- A socket on a steel rail that takes one foot of a fifth-wheel hitch.
- Datum: the middle of the rail's top, which is flat for 50.8 mm.
- The foot's anchor head is a 42 mm circle with flats 27 mm apart, 5 mm corners and 16 mm thickness, plus a dome 24 mm wide and 2 mm high. It hangs 8.5 mm below the foot, enters with its length across the rail, then turns 90° to lock.
- The rail's opening is 26.8 × 58.8 mm, long along the rail, with 8.4 mm corners. A pocket below it ends 36.4 mm down.
- A 5/8-11 screw comes from below to 3 mm under the datum. It is tightened to 200 N·m with nobody holding the socket.
- A loose cover ring, 59.2 mm bore, goes on from below and must stay captive. Its top is 11 mm up when it lies on the rail; on the truck it lies on the bed floor, and so stands higher.
- Highest point: 29 mm.
- Loads: 29.4 kN lift or 43.3 kN down, with 13.9 kN across the rail at the foot.
- Rain and salt; 12,000 a year.

The anchor needs 24.5 mm below the foot, so the face stands 25 mm above the rail. A 43 × 28 mm slot admits the head, and a 44 mm chamber lets it turn beneath an 8 mm rim, with 7 mm of overlap a side. The floor is dished 4 mm for the dome.

A chamber wider than its mouth suits investment casting with a soluble core. Lift bends the rim to about 230 MPa before corner effects, so the steel is 42CrMo4, hardened and tempered.

The 58 mm neck stands on the rail. Below it a flat-sided shank, 26 × 58 mm, keys into the opening so the screw can be tightened alone. It is 35 mm long, 1.4 mm short of the pocket's floor, so the neck takes the clamp. The thread is 31 mm long.

Round grooves ease the root beside each flat. Water leaves the chamber past the flats. The 65 mm head keeps the ring captive.

The part in CadQuery (millimetres):

```python
"""Puck. Origin in the middle of the shoulder, which stands on the rail's top."""

import cadquery as cq

INCH = 25.4
HEAD_D, HEAD_T, HEAD_RISE = 65, 6, 25
NECK_D = 58  # its lower end is the shoulder that is clamped on the rail's top
SLOT_L, SLOT_W, SLOT_R, MOUTH_R = 43, 28, 5, 1.5  # takes the hitch's quarter-turn T-head anchor
EDGE_R = 1
RIM_T = 8  # leaves 17 between rim and rail, for a T-head up to 16 thick
CHAMBER_D, CHAMBER_R = SLOT_L + 1, 1  # the T-head turns here
DISH_H = 4  # the chamber's floor lies below the shoulder, for the T-head's domed end
SHANK_W, SHANK_H, SHANK_R = 26, 35, 8  # keys the puck in the rail, and is tapped for its screw
ROOT_R, ROOT_H = 2.5, 5.5  # a round groove along each flat of the shank eases its root
SCREW_D = 0.625 * INCH


def double_d(diameter, across, corner):
    """A circle with two flats, which run along Y."""
    return (
        cq.Sketch()
        .circle(diameter / 2)
        .rect(across, 2 * diameter, mode="i")
        .vertices()
        .fillet(corner)
    )


def shank_outline(play=0):
    """The section of the puck's shank, or of a hole that leaves it this play a side."""
    return double_d(NECK_D + 2 * play, SHANK_W + 2 * play, SHANK_R + play)


def chamber():
    """The round room under the puck's rim. Water leaves it down the shank's flats."""
    return (
        cq.Workplane("XY", origin=(0, 0, -DISH_H))
        .circle(CHAMBER_D / 2)
        .extrude(DISH_H + HEAD_RISE - RIM_T)
        .faces("<Z")
        .edges()
        .fillet(DISH_H)
        .faces(">Z")
        .edges()
        .fillet(CHAMBER_R)
    )


head = cq.Workplane("XY", origin=(0, 0, HEAD_RISE)).circle(HEAD_D / 2).extrude(-HEAD_T)
grooves = (
    cq.Workplane("XZ")
    .rarray(SHANK_W + 2 * ROOT_R, 1, 2, 1)
    .slot2D(2 * ROOT_H, 2 * ROOT_R, 90)
    .extrude(HEAD_D, both=True)
)
shank = cq.Workplane("XY").placeSketch(shank_outline()).extrude(-SHANK_H)
slot = (
    cq.Workplane("XY")
    .placeSketch(
        double_d(SLOT_L, SLOT_W, SLOT_R).moved(
            cq.Location(cq.Vector(0, 0, HEAD_RISE), cq.Vector(0, 0, 1), 90)
        )
    )
    .extrude(-RIM_T - CHAMBER_R)
)

puck = (
    cq.Workplane("XY")
    .circle(NECK_D / 2)
    .extrude(HEAD_RISE)
    .union(head)
    .edges("%CIRCLE and (not <Z)")
    .fillet(EDGE_R)
    .cut(grooves)
    .union(shank)
    .faces("<Z")
    .edges()
    .chamfer(EDGE_R)
    .cut(chamber())
    .cut(slot)
    .faces(">Z")
    .wires(cq.selectors.LengthNthSelector(0))
    .edges()
    .fillet(MOUTH_R)
    .faces("<Z")
    .workplane(origin=(0, 0, 0))
    .hole(SCREW_D)
)

result = puck
```
